This piece carries a child's bead maze on a table and anchors its two bent steel wires. Taking the centre of its top face as datum, four upright wire ends enter at x = ±25, y = ±27 mm and reach 12 mm below that face; each is 2.7 mm across, with 3.0 mm ribs on its last 7 mm. A cap 11 mm across sits flat on the top round each wire. Any wire may be pulled with 90 N, upward or sideways, and can bring a bending moment of 1.8 N m to its foot. The piece will be dropped and chewed, may weigh 85 g, must be of renewable material and must keep the toy upright at a 10 degree tilt, with 50 g of wires and beads above it. We need 100,000 a year.

Beech is renewable and hard enough to hold a thin wire. I rout the disc from planed board, drill it in the same set-up and paint it, keeping the holes clean for epoxy.

The holes are 2.9 mm across, so the 3.0 mm ribs bite while the glue cures. At 12 mm deep, the wood at the hole's edge sees 6 × 1,800 / (2.7 × 12²) + 4 × 90 / (2.7 × 12) = 39 MPa, against about 52 MPa that beech should bear. A 3 mm floor below makes the board 15 mm thick. The disc weighs about 68 g; a 20 mm board would weigh about 91 g.

The wires stand 36.8 mm from the centre, so the caps reach 42.3 mm. A diameter of 90 mm with 2 mm rounded edges keeps the top flat out to 43 mm. The rounding also leaves no sharp rim for hands or mouths. Each hole has a lead-in 4 mm across, which the cap hides.

CAD program (CadQuery, mm):

```python
"""Base. The origin is the centre of the underside; the brief's datum, the centre of the top face, is at z = 15 mm."""

import cadquery as cq

BASE_D, BASE_H, BASE_EDGE = 90, 15, 2
FOOT_X, FOOT_Y = 25, 27  # the four feet; the legs stand upright, and far enough apart for beads on the two wires to pass
FEET = [(-FOOT_X, -FOOT_Y), (FOOT_X, -FOOT_Y), (FOOT_X, FOOT_Y), (-FOOT_X, FOOT_Y)]
HOLE_D, HOLE_DEPTH, LEAD_IN_D = 2.9, 12, 4  # tight blind holes, into which the wire ends are driven with epoxy

result = (
    cq.Workplane("XY")
    .circle(BASE_D / 2)
    .extrude(BASE_H)
    .edges("%CIRCLE")
    .fillet(BASE_EDGE)
    .faces(">Z")
    .workplane(origin=(0, 0, BASE_H))
    .pushPoints(FEET)
    .cskHole(HOLE_D, LEAD_IN_D, 90, depth=HOLE_DEPTH)
)
```
